At the front of a gate actuator, a hollow rod has to be joined to the machine's fork. This part closes the rod's end and takes the pin.

- Fork: 31 mm wide inside, with a 12.7 mm pin square to the rod. The pin's centre lies 8.6 mm ahead of the rod's end face.
- Rod: stainless tube, 30.2 mm outside, with a bore of 24.5 mm, 18.5 deep. Its flat end face runs from 25.3 to 29.2 mm across. The rod may be worked further at this end.
- A bush of 30.45 mm bore is slid on over this part at assembly, and again when the wiper is changed.
- Load: 15,000 N push at rest, 1,500 N push and pull in motion.
- No water may enter the rod through this joint: IP67, outdoors in mud, -30 to +70 °C.
- Yearly need: 20,000.

Push is ten times the pull, so the two take different paths. A shoulder carries the push and a crimped neck the pull. The part is round apart from its pin hole: turned from free-cutting stainless bar, then cross-drilled.

- **Head:** 30.2 mm across, as the rod. It fits the 31 mm fork, and the bush passes over it.
- **Pin hole:** 12.8 mm for the 12.7 pin. The push gives 15,000 / (12.7 x 30.2) = 39 MPa. Ahead of the hole, 4.5 mm of metal takes only the pull.
- **Shoulder:** it meets 167 mm² of the rod's end, so 15,000 N gives 90 MPa.
- **Shank:** 24.44 mm across and 18 long, 0.06 smaller than its bore. The rod's wall is crimped into a neck 0.9 mm deep, 3 to 11 mm behind the shoulder.
- **Seal:** behind the neck a 21.3 mm groove holds an O-ring 21 x 2. The bore leaves it 1.6 mm, a squeeze of 20%.

The part in FreeCAD (millimetres):

```python
"""Front adapter."""

import FreeCAD as App
import Part
from FreeCAD import Vector

ROD_D, HEAD_L, HEAD_PIN = 30.2, 19.5, 10.9
ROD_SEAT = 24.5
CRIMP_FROM = 3
CRIMP_TO = 11
CRIMP_DEEP = 0.9
PIN_D = 12.8  # for a 1/2 inch pin
SHANK_L, SHANK_D = 18, ROD_SEAT - 0.06
RING_Z, RING_D, RELIEF_W = 12.5, 21.3, 3  # groove for an O-ring 21 x 2: its start, floor diameter and width


def turned(*points):
    """A body of revolution about Z from (diameter, z) points."""
    half = [Vector(d / 2, 0, z) for d, z in points]
    face = Part.Face(Part.makePolygon(half + half[:1]))
    return face.revolve(Vector(0, 0, 0), Vector(0, 0, 1), 360)


def groove(d, floor, z):
    return [(d, z), (floor, z), (floor, z + RELIEF_W), (d, z + RELIEF_W)]


def crimp(d):
    """The neck turned into a diameter, for the rod's wall to be crimped into."""
    return [(d, CRIMP_FROM), (d - 2 * CRIMP_DEEP, CRIMP_FROM + 1.5), (d - 2 * CRIMP_DEEP, CRIMP_TO - 2.5), (d, CRIMP_TO)]


# its shoulder lies on z = 0
adapter = turned((0, -HEAD_L), (ROD_D - 1.6, -HEAD_L), (ROD_D, 0.8 - HEAD_L), (ROD_D, -0.3), (ROD_D - 0.6, 0), (SHANK_D, 0), *crimp(SHANK_D), *groove(SHANK_D, RING_D, RING_Z),
                 (SHANK_D, SHANK_L - 1.4), (SHANK_D - 1.6, SHANK_L), (0, SHANK_L))
pin = Part.makeCylinder(PIN_D / 2, 2 * ROD_D, Vector(-ROD_D, 0, HEAD_PIN - HEAD_L), Vector(1, 0, 0))
adapter = adapter.cut(pin)

result = adapter
Part.show(result)
```
